Upper half of a bench heater's housing, round mains parts; 4,000 a year. Origin: floor under the plate's axis; nose at -y; mm.
- Lower shell, seam z=57: flanks R390 about (±161,106), rear R390 about (0,-199), rear corners R226, nose R237. Lip 3 high, 1.7 to 3 inside that outline. Its 4.2 screws enter at z=75 at (0,174), (±74,-184), (±165,-78), and at z=69 at (±200,62), (±149,144).
- Side panels and handle: 17.5 above the seam, from (±130,-154) round to x=±106; tongues 3 higher, 4.9 to 6.4 inside.
- Vent guards behind the panels: upright sheets 102 long, 1 thick, 12.5 to 13.5 inside the flanks at (±211,-11) and parallel to them there; tops at z=76.
- Work plate: 352 across, z=96 to 100, 196 N; M4 screws on R169, 38.4, 71 and 140.4° either side of the nose; 4 mm sponge seal on R162.
- Coil unit: R156.5 to z=93.4; its hub, pegs and screw wells rise to z=96 and carry the plate.
- Keypad plane: 18° slope through (0,-197.5,87.5). Board 7 below, 2.2 screws at (±40.3,7), (±11.5,-17). Keys (±49,0), (±31.5,0), (0,-16); lamps (-49,10.5), (-21,-19); display 40.2x12.8, central. Overlay with film 0.4 thick: corners (±58.5,15.5), (±58.5,-7.5), (±18,-25.5), rounded R6; top edge an arc through (0,11).

The shell closes the housing, seats the plate and holds the controls. Glass-filled PA6 of class V0 suits a stiff cover round mains parts, and moulding gives the domed form, ribs and bosses in one piece. Walls are 3 mm, with 4° outer draft.

The plate's seat leaves 0.8 mm all round. Its ledge starts at R158.5, 2 mm clear of the coil unit. A groove 4.2 wide and 2.6 deep squeezes the 4 mm cord by 35 %. Six 10 mm bosses take brass M4 inserts, since the plate may come off for service.

At the seam a rebate gives the lip 0.5 mm of play, because two large mouldings shrink differently. Windows in the wall admit panels and handle, and notched ribs hold the tongues and the vent guards.

The keypad lies in a sloping recess. Its openings run upright, along the mould's draw. The board's four pilot holes are square to the slope, so they are drilled afterwards.

The part in build123d (millimetres):

```python
"""Upper shell."""

import math
from functools import cache
from build123d import *

SEAM_Z = 57
WALL = 3
DRAFT, RIB_DRAFT = 1, 0.6
SHELL_DRAFT = 4
FLANK_R = 390
FLANK_CENTRE = (161, 106)  # of the left flank
REAR_Y = 191
CORNER_R = 226
CORNER_BLEND = 24
NOSE_R = 237
NOSE_BLEND = 20
CREASE_BLEND = 6
CROWN = [(177, 40), (205, 33.5), (236, 17.5)]  # radius, height
BASE_Z, BASE_R = 15, 168  # flat underside
BAND_H = 17.5
PLAY = 0.15
SEAM_GAP = 0.5
LIP_H, LIP_T = 3, 1.3
SHRINK_PLAY = 0.5  # a side, where two large mouldings nest: they may shrink 0.2 % apart
RIB_T, RIB_TIP, ROOT_R = 2, 1.5, 0.75
PLATE_D, PLATE_TOP = 352, 100
PLATE_T = 4
PLATE_Z = PLATE_TOP - PLATE_T
SEAT_R = PLATE_D / 2 + 0.8
PLATE_SCREW_R, PLATE_SCREW_ANGLES = 169, (38.4, 71, 140.4)  # either side of the nose
LEDGE_R = 158.5
SEAL_BORE, SEAL_CORD, SEAL_GROOVE = 320, 4, (4.2, 2.6)  # a ring of soft sponge cord and its groove: about 100 N squeeze it by 35 %
SEAL_R = (SEAL_BORE + SEAL_CORD) / 2
INSERT_D = 5
INSERT_DEPTH = 9.5
INSERT_CORE_D = 4  # its hole as moulded; a jig drills it to size and pattern
KEYPAD_AT, KEYPAD_SLOPE = (0, -197.5, 87.5), 18
KEYPAD_CORNERS = [(58.5, 15.5), (58.5, -7.5), (18, -25.5)]
KEYPAD_TOP_Y, KEYPAD_CORNER_R = 11, 6
KEYPAD_MARGIN, KEYPAD_BANK, KEYPAD_BLEND = 1, 50, 4  # the recess: its floor beside the overlay, its sides from the normal, their blend into the crown
KEY_HOLE = 9
KEYS = {"low power": (-49, 0, 14), "mode": (-31.5, 0, 14), "minus": (31.5, 0, 14), "plus": (49, 0, 14), "start": (0, -16, 28)}  # x, y, width
LAMPS = [(-49, 10.5), (-21, -19)]
LAMP_D = 3
DISPLAY_SIZE = (40.2, 12.8, 7)
PANEL_TO = 41.8
PANEL_END_R = 6
TONGUE_R = 383.6
TONGUE_H = 20.5
PANEL_RIB_ANGLES, GUARD_RIB_ANGLES = (26, 34, 39), (14, 21)
PANEL_RIB_H, PANEL_RIB_L = 15.5, 9
GUARD_L, GUARD_T, GUARD_BEHIND = 102, 1, 13.5  # keeps swarf and wire that pass the vents from the live boards
GUARD_H = 19
OPENING_X = 106
GRIP_ROUND = 13
BODY_SCREWS = [(0, 174), *[(s * x, y) for x, y in ((74, -184), (165, -78)) for s in (-1, 1)]]
WING_SCREWS = [(s * x, y) for x, y in ((200, 62), (149, 144)) for s in (-1, 1)]  # through the handle
WELLS = [(BODY_SCREWS, 75), (WING_SCREWS, 69)]
SHELL_BOSS_D = 8.4
SHELL_PILOT_D = 3.35
FINE_PILOT_D = 1.8
DISPLAY_BOARD_Z = -DISPLAY_SIZE[2]
DISPLAY_BOSS_D, DISPLAY_PILOT = 4.8, (FINE_PILOT_D, 5.5)
DISPLAY_SCREWS = [(s * x, y) for x, y in ((40.3, 7), (11.5, -17)) for s in (-1, 1)]


def sin(angle):
    return math.sin(math.radians(angle))


def cos(angle):
    return math.cos(math.radians(angle))


def tan(angle):
    return math.tan(math.radians(angle))


def either_side(radius, angles):
    """Points about the plate's axis, at each angle to the left and the right of the nose."""
    return [(s * radius * sin(a), -radius * cos(a)) for a in angles for s in (-1, 1)]


def mirrored(points):
    """A half outline, continued through its mirror image in x."""
    return [*points, *[(-x, y) for x, y in reversed(points)]]


def flank(angle, side=-1):
    """The tangent plane of the left (-1) or right flank at the seam: y up, z outward."""
    x, y = FLANK_CENTRE[0] - FLANK_R * cos(angle), FLANK_CENTRE[1] - FLANK_R * sin(angle)
    return Plane((-side * x, y, SEAM_Z), (sin(angle), side * cos(angle), 0), (side * cos(angle), -sin(angle), 0))


KEYPAD = Plane(KEYPAD_AT, (1, 0, 0), (0, -sin(KEYPAD_SLOPE), cos(KEYPAD_SLOPE)))
GUARDS = [flank(sum(GUARD_RIB_ANGLES) / 2, s).offset(-GUARD_BEHIND) for s in (-1, 1)]
PLATE_SCREWS = either_side(PLATE_SCREW_R, PLATE_SCREW_ANGLES)


def at_level(part, z):
    """The edges that lie at this height."""
    return part.edges().filter_by(lambda edge: all(abs((edge @ t).Z - z) < 0.01 for t in (0, 0.5, 1)))


def pins(points, d, start, end, draft=RIB_DRAFT):
    """Drafted round bosses or core pins, d across at the height start, narrowing toward end (widening, with a negative draft)."""
    way, length = math.copysign(1, end - start), abs(end - start)
    return [Solid.make_cone(d / 2, d / 2 - length * tan(draft), length, Plane((x, y, start), z_dir=(0, 0, way))) for x, y in points]


def ring(inner, outer, start, end, draft=DRAFT):
    """A drafted ring about z with these radii at the height start, thinner toward end."""
    lean = abs(end - start) * tan(draft)
    with BuildPart() as part:
        with BuildSketch(Plane.XZ):
            with BuildLine():
                Polyline((inner, start), (outer, start), (outer - lean, end), (inner + lean, end), close=True)
            make_face()
        revolve(axis=Axis.Z)
    return part.part


@cache
def half_lens(inset):
    """Half of the housing's body, made smaller by inset. It stands on the seam and runs on a little past it."""
    past = 2 * LIP_H
    grow = past * tan(SHELL_DRAFT) - inset
    with BuildPart() as form:
        with BuildSketch(Plane.XY.offset(-past)) as plan:
            with Locations((0, REAR_Y - FLANK_R)):
                Circle(FLANK_R + grow)
            for s in (-1, 1):
                with Locations(Location((s * FLANK_CENTRE[0], FLANK_CENTRE[1]), 90)):
                    Circle(FLANK_R + grow, mode=Mode.INTERSECT)
            with BuildSketch(mode=Mode.INTERSECT):
                Circle(CORNER_R + grow)
                Rectangle(2 * FLANK_R, FLANK_R, align=(Align.CENTER, Align.MAX))
            fillet(plan.vertices().sort_by(Axis.Y)[1:], CORNER_BLEND + grow)
        extrude(amount=SEAM_Z, taper=SHELL_DRAFT)
        with BuildSketch(Plane.YZ.rotated((0, 0, 180 if inset else 90))) as lens:  # the outer skin starts at a flank, clear of the keypad
            with BuildLine():
                Polyline(CROWN[-1], (NOSE_R + 2 * past * tan(SHELL_DRAFT), -2 * past), (-past, -2 * past), (-past, CROWN[0][1]), CROWN[0])
                ThreePointArc(*CROWN)
            make_face()
            fillet(lens.vertices().sort_by_distance(CROWN[-1])[0], NOSE_BLEND)
            if inset:
                offset(amount=-inset, kind=Kind.INTERSECTION)
            split(bisect_by=Plane.YZ)
        revolve(axis=Axis.Z, mode=Mode.INTERSECT)
        # the blend runs from a rear corner all along the crease
        fillet(form.edges().sort_by_distance((-CORNER_R, CORNER_R / 2, SEAM_Z))[0], CREASE_BLEND - inset)
    return form.part


@cache
def shell_form(side, inset=0):
    """The solid of the upper (1) or lower (-1) shell, made smaller by inset."""
    with BuildPart() as form:
        with Locations((0, 0, SEAM_Z)):
            add(half_lens(inset))
        if side < 0:
            mirror(about=Plane.XY.offset(SEAM_Z), mode=Mode.REPLACE)
            add(pins([(0, 0)], 2 * BASE_R - inset, BASE_Z + inset, BASE_Z + inset + WALL, -60))
    return form.part


@cache
def band_room():
    """What side panels and handle take out of the shells' walls."""
    with BuildPart() as room:
        with BuildSketch(flank(PANEL_TO).offset(10)) as nose_end:
            Polygon((-40, -BAND_H), (0, -BAND_H), (0.4, 0), (0, BAND_H), (-40, BAND_H), align=None)
            fillet(nose_end.vertices().group_by(Axis.X)[1], PANEL_END_R)
        extrude(amount=-24)
        with BuildSketch(Plane.XZ.offset(-REAR_Y)) as rear_end:
            with Locations((SHRINK_PLAY / 2 - OPENING_X, SEAM_Z)):
                Polygon((-40, -BAND_H), (-0.3, -BAND_H), (0, 0), (-0.3, BAND_H), (-40, BAND_H), align=None)
            fillet(rear_end.vertices().group_by(Axis.X)[1], GRIP_ROUND)
        extrude(amount=50)
        with Locations((-OPENING_X - 30, flank(PANEL_TO).origin.Y + 16, SEAM_Z)):
            Box(CORNER_R, FLANK_R, 2 * BAND_H, align=(Align.MAX, Align.MIN, Align.CENTER))
        mirror(about=Plane.YZ)
    return room.part


@cache
def panel_ribs(side):
    """Ribs on the wall, notched for the side panels' tongues and, behind the vents, for the guards."""
    with BuildPart() as ribs:
        for height, length in ((PANEL_RIB_H, PANEL_RIB_L), (TONGUE_H + 1, PANEL_RIB_L + WALL + 1)):
            for at in [flank(a, s) for a in PANEL_RIB_ANGLES + GUARD_RIB_ANGLES for s in (-1, 1)]:
                grown = (height - PANEL_RIB_H) * tan(RIB_DRAFT)
                with BuildSketch(Plane(at.origin, at.z_dir, (0, 0, side)).offset(height)):
                    with Locations((TONGUE_R - FLANK_R - SEAM_GAP / 2 - PANEL_RIB_L - grown, 0)):
                        Rectangle(length, RIB_TIP + 2 * grown, align=(Align.MIN, Align.CENTER))
            extrude(amount=SEAM_Z - BASE_Z - height, taper=-RIB_DRAFT)
        for at in GUARDS:
            with BuildSketch(Plane(at.offset(GUARD_T / 2).origin, at.z_dir, (0, 0, -side)).offset(-GUARD_H - PLAY * (side > 0))):
                Rectangle(GUARD_T + PLAY, GUARD_L)
        extrude(amount=GUARD_H, taper=-DRAFT, mode=Mode.SUBTRACT)
        add(shell_form(side, WALL / 2), mode=Mode.INTERSECT)
    return ribs.part


@cache
def boss_ribs(side):
    """Ribs that tie the screw bosses and wells to the wall. Those at the handle's wings bear on it, so that the screws hold it without play."""
    with BuildPart() as ribs:
        for points, height in ((BODY_SCREWS, TONGUE_H + 1), (WING_SCREWS, BAND_H - PLAY)):
            for x, y in points:
                with BuildSketch(Plane((x, y, SEAM_Z), (x, y, 0), (0, 0, side)).offset(height)):
                    with Locations((SHELL_PILOT_D, 0)):
                        Rectangle(25, RIB_TIP, align=(Align.MIN, Align.CENTER))
        extrude(amount=20, taper=-RIB_DRAFT)
        add(shell_form(side, WALL / 2), mode=Mode.INTERSECT)
    return ribs.part


@cache
def keypad_outline(grow=0):
    with BuildSketch() as outline:
        with BuildLine():
            edge = Polyline(*mirrored(KEYPAD_CORNERS)[::-1])
            ThreePointArc(edge @ 1, (0, KEYPAD_TOP_Y), edge @ 0)
        make_face()
        fillet(outline.vertices(), KEYPAD_CORNER_R)
        if grow:
            offset(amount=grow)
    return outline.sketch


@cache
def keypad_recess(under=0):
    """The dish that the keypad lies in, or the same dish so much further down."""
    with BuildPart() as recess:
        with BuildSketch(KEYPAD.offset(-under)):
            add(keypad_outline(KEYPAD_MARGIN + under * tan((90 - KEYPAD_BANK) / 2)))
        extrude(amount=8 + under, taper=-KEYPAD_BANK)
    return recess.part


@cache
def upper_room(wall=WALL):
    """The hollow of the upper shell."""
    with BuildPart() as room:
        add(shell_form(1, wall))
        add(pins([(0, 0)], 2 * (SEAT_R + wall / 2), PLATE_Z - wall, PLATE_TOP, -45), mode=Mode.SUBTRACT)
        add(keypad_recess(wall), mode=Mode.SUBTRACT)
    return room.part


@cache
def upper_moulding():
    with BuildPart() as shell:
        add(shell_form(1))
        add(keypad_recess(), mode=Mode.SUBTRACT)
        fillet(shell.edges(Select.NEW), KEYPAD_BLEND)
        add(upper_room(), mode=Mode.SUBTRACT)
        split(bisect_by=Plane.XY.offset(SEAM_Z + SEAM_GAP))
        with BuildPart(mode=Mode.SUBTRACT):  # rebate for the lower shell's lip
            add(shell_form(1, WALL - LIP_T - SHRINK_PLAY))
            split(bisect_by=Plane.XY.offset(SEAM_Z + LIP_H + PLAY), keep=Keep.BOTTOM)
        add(band_room(), mode=Mode.SUBTRACT)
        add(panel_ribs(1))
        add(boss_ribs(1))
        # bosses for the shell screws, cored up to the wall
        with BuildPart():
            for points, z in WELLS:
                add(pins(points, SHELL_BOSS_D, z, PLATE_TOP, -RIB_DRAFT))
                add(pins(points, SHELL_PILOT_D, z, PLATE_TOP), mode=Mode.SUBTRACT)
            add(shell_form(1, WALL / 2), mode=Mode.INTERSECT)
        # seat of the top plate, with the seal's groove and bosses for the inserts
        add(pins(PLATE_SCREWS, 2 * INSERT_D, PLATE_Z - WALL, PLATE_Z - INSERT_DEPTH - RIB_T))
        fillet([at_level(shell, PLATE_Z - WALL).sort_by_distance((x, y, PLATE_Z))[0] for x, y in PLATE_SCREWS], ROOT_R)
        add(pins([(0, 0)], 2 * SEAT_R, PLATE_Z, PLATE_TOP, -DRAFT), mode=Mode.SUBTRACT)
        add(pins([(0, 0)], 2 * LEDGE_R, PLATE_Z - WALL, PLATE_Z, -DRAFT), mode=Mode.SUBTRACT)
        width, depth = SEAL_GROOVE
        add(ring(LEDGE_R, SEAL_R + width / 2 + RIB_T, PLATE_Z - WALL, PLATE_Z - depth - RIB_T))
        add(ring(SEAL_R - width / 2, SEAL_R + width / 2, PLATE_Z, PLATE_Z - depth), mode=Mode.SUBTRACT)
        with Locations(*[(x, y, PLATE_Z) for x, y in PLATE_SCREWS]):
            Hole(INSERT_CORE_D / 2, INSERT_DEPTH)
        # keypad: bosses for the board, and upright openings for display, switches and lamps
        with BuildPart():
            for at in [KEYPAD.from_local_coords((x, y, DISPLAY_BOARD_Z + 2)) for x, y in DISPLAY_SCREWS]:
                add(pins([(at.X, at.Y)], DISPLAY_BOSS_D, at.Z - 4, at.Z + 4, -DRAFT))
            split(bisect_by=KEYPAD.offset(DISPLAY_BOARD_Z))
            split(bisect_by=KEYPAD.offset(-WALL / 2), keep=Keep.BOTTOM)
        shift = WALL * tan(KEYPAD_SLOPE) / 2
        with BuildSketch(KEYPAD.shift_origin(KEYPAD.from_local_coords((0, shift, 0)))):
            RectangleRounded(DISPLAY_SIZE[0] + 0.8, DISPLAY_SIZE[1] + 0.6 + 2 * shift, 0.5)
            with Locations(*[key[:2] for key in KEYS.values()]):
                Circle(KEY_HOLE / 2)
            with Locations(*LAMPS):
                Circle(LAMP_D / 2 + 0.3 + shift)
        extrude(amount=WALL + 0.5, dir=(0, 0, -1), mode=Mode.SUBTRACT)
    return shell.part


@cache
def make_upper_shell():
    with BuildPart() as shell:
        add(upper_moulding())
        with Locations(*[(x, y, PLATE_Z) for x, y in PLATE_SCREWS]):
            Hole(INSERT_D / 2, INSERT_DEPTH)
        with Locations(KEYPAD.offset(DISPLAY_BOARD_Z)):  # the slanted pilot holes are drilled
            with Locations(*DISPLAY_SCREWS):
                Hole(DISPLAY_PILOT[0] / 2, DISPLAY_PILOT[1])
    return shell.part


result = make_upper_shell()
```
